- Keeps drips and dust out of the top of a column where a polished steel shaft comes out.
- The shaft is vertical and just under 15 mm across. It slides 125 mm at 20 mm/s and turns through 115 degrees.
- Below: the flange of the shaft's plain bush, 23 mm across.
- Above: the column's sheet top, whose underside is 1.8 mm over that flange, with a 19.5 mm hole round the shaft.
- The lift has 35 N to raise 13.5 N, so drag must stay at a few newtons.
- Occasional drops of dilute acid, alkali or brine. Replaceable once the column is off.
- 150 a year.

Something soft has to touch the shaft all round without gripping it. A rubber lip could stick after standing overnight. Felt slides in both directions, wipes off a drop and takes small errors of centring, so I have a plain ring punched from polypropylene felt sheet. That fibre bears dilute acid, alkali and brine, while alkali eats wool felt. A laser would melt the edge of the bore into a hard rim.

The bore is 14.4 mm, about 0.6 under the shaft, which gives light contact all round; the drag is to be measured. The outside is 23 mm, like the flange it lies on, so it reaches 1.75 mm under the column's top on every side and cannot come out through the hole.

It is 2.5 mm thick in a 1.8 mm space. The column squeezes it as it goes on, which stops it from turning or rising with the shaft. No glue or screws are needed, and a worn ring simply lifts off.

CAD program (FreeCAD, mm):

```python
"""Wiper."""

import FreeCAD as App
import Part
from FreeCAD import Vector

SHAFT_D = 15
WIPER_T = 2.5
SOFT_GRIP = 0.6
SHAFT_BUSH = (15, 17, 12, 23)

outside = SHAFT_BUSH[3]
bore = SHAFT_D - SOFT_GRIP
length = WIPER_T

sleeve = Part.makeCylinder(outside / 2, length)
sleeve = sleeve.cut(Part.makeCylinder(bore / 2, length + 2, Vector(0, 0, -1)))

result = sleeve
Part.show(result)
```
